Under the finger knob of a centrifuge lid, this part joins the knob to its M6 bolt, keeps the lid captive, and pushes on the springs that hold the rotor down.

Measure down from the knob's underside, where it is clamped by the bolt at 5 N m and must be held against turning. Next come a 1.6 mm washer, the lid's 4 mm centre with an 8.5 mm hole, and another 1.6 mm washer; both washers have 8.4 mm bores. The lid needs about 3 mm of float, and must be lifted when the knob is raised. A 7.9 mm tube comes up from below and must stop the part at 14.35 mm, with 1.5 kN. Disc springs with an 8.2 mm bore, round that tube, push up at 24.35 mm with 1.96 kN. It meets spills, ethanol and 121 °C steam; 800 a year.

Three diameters do the work. A spigot of 8.2 mm passes through the washers and lid and bears on the knob. It is 10.5 mm long against 7.2 mm of lid and washers, which gives 3.3 mm of float. Below it a hexagon, 10 mm across flats, forms the shoulder that catches the lower washer and lifts the lid. It also takes a spanner while the bolt is tightened.

The lower end has an 8 mm socket, 10 mm deep. The tube slides in with 0.1 mm of play and lands on the socket's floor, which is faced because it is the stop. The rim round the socket presses on the springs. Its wall is 1 mm at the flats, and the section of 36 mm² carries 1,960 N at 54 MPa.

The M6 thread runs right through the remaining 14.35 mm. Hexagon bar of 303 is sawn, bored and turned from both ends, then passivated; the flats need no milling.

The model, in CadQuery:

```python
"""Sleeve nut. z = 0 on the shoulder under the lid. Its spigot passes through the lid and clamps the knob against the bolt's head."""

import math

import cadquery as cq

HEIGHT = 95
WELL_Z = 66.5
LID_WALL = 2.5
LID_GAP = 0.15  # the lid rests on its O-ring, clear of the rim, and so carries only the seal's 0.8 kN
THREAD = 6
HEX_AF = 10
SPIGOT_D, SPIGOT_H, SOCKET_D, SOCKET_H = 8.2, 10.5, 8, 10  # of the sleeve nut
WASHER_T = 1.6
DISC_PAIRS = 3
DISC_T = 1
DISC_CONE = 0.4
SPRING_TRAVEL = 0.8
FLANGE_H = 2
LID_Z = HEIGHT + LID_GAP
KNOB_Z = LID_Z + LID_WALL + WASHER_T
NUT_Z = KNOB_Z - SPIGOT_H
STACK_Z, STACK_H = WELL_Z + FLANGE_H, DISC_PAIRS * (2 * DISC_T + DISC_CONE) - SPRING_TRAVEL
HEX_L = NUT_Z - STACK_Z - STACK_H

nut = (
    cq.Workplane("XY")
    .polygon(6, HEX_AF / math.cos(math.pi / 6))
    .extrude(-HEX_L)
    .faces(">Z")
    .workplane()
    .circle(SPIGOT_D / 2)
    .extrude(SPIGOT_H)
    .faces("<Z")
    .workplane()
    .cboreHole(THREAD, SOCKET_D, SOCKET_H)
)

result = nut
```
